- Joins the two drives of a walking robot's left ankle. The pitch axis runs across the foot; the roll axis runs fore and aft, 61 mm below it.
- Both drives: 58 mm across, with a 42 mm spigot 4 mm long and six M3 threads on a 51 mm circle. The mounting faces lie 24.5 mm from the ankle's centre, pitch toward the other leg, roll toward the heel.
- The shank plates stand 58 mm apart, and so do the foot's uprights. Both turn past this part. The plates end 42 mm from the pitch axis. The rear upright ends 21 mm above the roll axis; from 37 mm above that axis the front one keeps 47 mm ahead of the centre. The foot plate lies 31 mm under the roll axis.
- A 6 mm stop dowel runs in a groove of 36 mm radius about the pitch axis. It stands 3 mm out of the inner side, 12.5° toward the heel from straight down.
- Worst loads: 360 N upward on the toe, 135 mm ahead, or on the heel, 115 mm behind. The roll drive's output bearing lies 18 mm behind the centre, its far bearing 31.5 mm ahead.
- Dry indoor use; 40 a year.

The toe load decides the shape. About the output bearing, the far bearing takes 360 × (135 + 18) / 49.5 = 1.1 kN, at the free end of the roll drive. A drive held only by its mounting face would bend that face with all of it.

So each drive is screwed to a 4 mm ring and also lies in a saddle that runs 53 mm along it. The saddles are bored to 58.06 mm: the drive slides in, and its far end bears after a few hundredths.

The roll saddle holds its drive from above only. A load on the heel pulls the free end down, out of the saddle, and the ring alone would take 360 × (115 − 26.5) = 32 N m. Where it leaves the block it has two legs of 16 × 4 mm, so that would be some 370 MPa: less than the 500 at which 7075-T6 yields, but more than twice the 160 that it bears step after step. That is too weak for walking on the heel. So the block has an M3 thread in each side, 24 mm ahead of the centre and 21 mm above the roll axis, for a steel strap under the drive's far end. The threads are 5.5 mm deep and end short of the saddle; they take screws 6 mm long. The strap is 1 mm thick and 3.5 mm wide, with ends 7 mm wide round the screws. It keeps 1 mm from the foot plate and from the shank plates. It lies on the drive's last 3.5 mm, 25 to 28.5 mm ahead of the centre, because the drive's socket stands out just behind. It takes 32 N m / 53 mm = 0.6 kN, or 86 MPa in each leg. It pulls 2.75 mm ahead of its screws: should their grip slip, 0.3 kN × 2.75 mm = 0.83 N m bends each leg with some 400 MPa more. So it is of spring steel, which bears the 490.

The two saddles cross back to back in one block. With axes 61 mm apart, 2.9 mm of metal remains between them.

From face to face the block measures 57 mm both ways, which leaves 0.5 mm to each turning neighbour. The rings are wider, 60.6 mm across, but they stand out only where the plates and the uprights do not reach: the roll ring 54 mm or more from the pitch axis, the pitch ring 48 mm or more above the roll axis. The dowel sits 7 mm deep in the solid metal below the pitch saddle.

I mill it from 7075-T6, tumble it and anodise it. One piece keeps the two axes square without any joint between them.

The model, in CadQuery:

```python
"""Left ankle block. Two seats back to back: the pitch module lies across the roll module. Each lies in a saddle, which takes the load of its far bearing toward the block."""

import math
import cadquery as cq

ANKLE_DROP = 61  # ankle pitch axis to ankle roll axis
ANKLE_RANGE = (-20, 45)
GAP = 0.5  # between links that turn on each other
LEAD_IN = 0.4
PITCH = {2: 0.4, 2.5: 0.45, 3: 0.5, 4: 0.7, 5: 0.8, 6: 1}
CLEAR = {2: 2.4, 2.5: 2.9, 3: 3.4, 4: 4.5, 5: 5.5, 6: 6.6}
SUNK_HEAD = 2.24  # ISO 10642, times the thread
STOP_PIN = 6
STOP_PROUD = 3
ANKLE_PIN_LENGTH = 10
FORK = 58  # between the shank plates, and between the foot's uprights
SMALL_D = 58
SMALL_SEAT = 4
SMALL_OUT = SMALL_SEAT + GAP
SMALL_SPIGOT = 42
SMALL_MOUNT = 51
ANKLE_STOP = 36  # radius of the stop pin
ANKLE_SADDLE = SMALL_D + 0.06  # the modules slide into the ankle block's saddles, and their lids bear on them
STRAP_SCREW = (-24, 21)  # from the centre and over the roll axis: a strap holds the roll module's lid up when the heel is loaded


def mirrored(*corners):
    """The corners of a right half, and then those of the left."""
    return [*corners, *[(-x, y) for x, y in reversed(corners)]]


def tap(d, depth):
    """A blind thread along -x, with the drill's run-out under it."""
    core, end = (d - PITCH[d]) / 2, depth + 1.6 * PITCH[d]
    tip = end + core * math.tan(math.radians(20))
    return (
        cq.Workplane("XY")
        .polyline([(0, 0), (0, d / 2), (-depth, d / 2), (-depth, core), (-end, core), (-tip, 0)])
        .close()
        .revolve(360, (0, 0, 0), (1, 0, 0))
    )


half, face, rim = FORK / 2 - GAP, FORK / 2 - SMALL_OUT, SMALL_D / 2 + 1.3

block = cq.Workplane("XY", origin=(0, 0, -ANKLE_DROP / 2)).box(2 * half, 2 * half, ANKLE_DROP - 2 * 17)
for plane, axis, side in (("YZ", 0, -1), ("XZ", -ANKLE_DROP, 1)):
    block = block.union(
        cq.Workplane(plane)
        .workplane(offset=-half)
        .center(0, axis)
        .circle(rim)
        .extrude(SMALL_SEAT)
        .polyline(mirrored((half, 18 * side), (half, 17 * side), (rim - 0.2, 3 * side)))
        .close()
        .extrude(SMALL_SEAT)
    )

# saddles
block = block.cut(
    cq.Workplane("YZ", origin=(-face, 0, 0)).circle(ANKLE_SADDLE / 2).extrude(half + face)
).cut(
    cq.Workplane("XZ", origin=(0, face, -ANKLE_DROP)).circle(ANKLE_SADDLE / 2).extrude(half + face)
)

# fitting holes for the spigots, with their lead-in
r = SMALL_SPIGOT / 2
spigot = (
    cq.Workplane("XY")
    .polyline([(-face, 0), (-face, r + LEAD_IN), (-face - LEAD_IN, r), (-half, r), (-half, 0)])
    .close()
    .revolve(360, (0, 0, 0), (1, 0, 0))
)
block = block.cut(spigot).cut(
    spigot.rotate((0, 0, 0), (0, 0, 1), -90).translate((0, 0, -ANKLE_DROP))
)

# mount screws, sunk from outside
ankle_side = cq.Workplane("ZY", origin=(-half, 0, 0))
foot_side = cq.Workplane("ZX", origin=(0, half, -ANKLE_DROP))
for seat, start in ((ankle_side, 30), (foot_side, 0)):
    block = (
        block.copyWorkplane(seat)
        .polarArray(SMALL_MOUNT / 2, start, 360, 6)
        .cskHole(CLEAR[3], SUNK_HEAD * 3, 90, depth=SMALL_SEAT)
    )

# stop pin
middle = math.radians(sum(ANKLE_RANGE) / 2)
block = (
    block.copyWorkplane(ankle_side)
    .pushPoints([(-ANKLE_STOP * math.cos(middle), ANKLE_STOP * math.sin(middle))])
    .hole(STOP_PIN, ANKLE_PIN_LENGTH - STOP_PROUD)
)

# strap screws
strap = tap(3, 5.5).translate((half, STRAP_SCREW[0], STRAP_SCREW[1] - ANKLE_DROP))  # they end short of the saddle
block = block.cut(strap).cut(strap.mirror("YZ"))

result = block
```
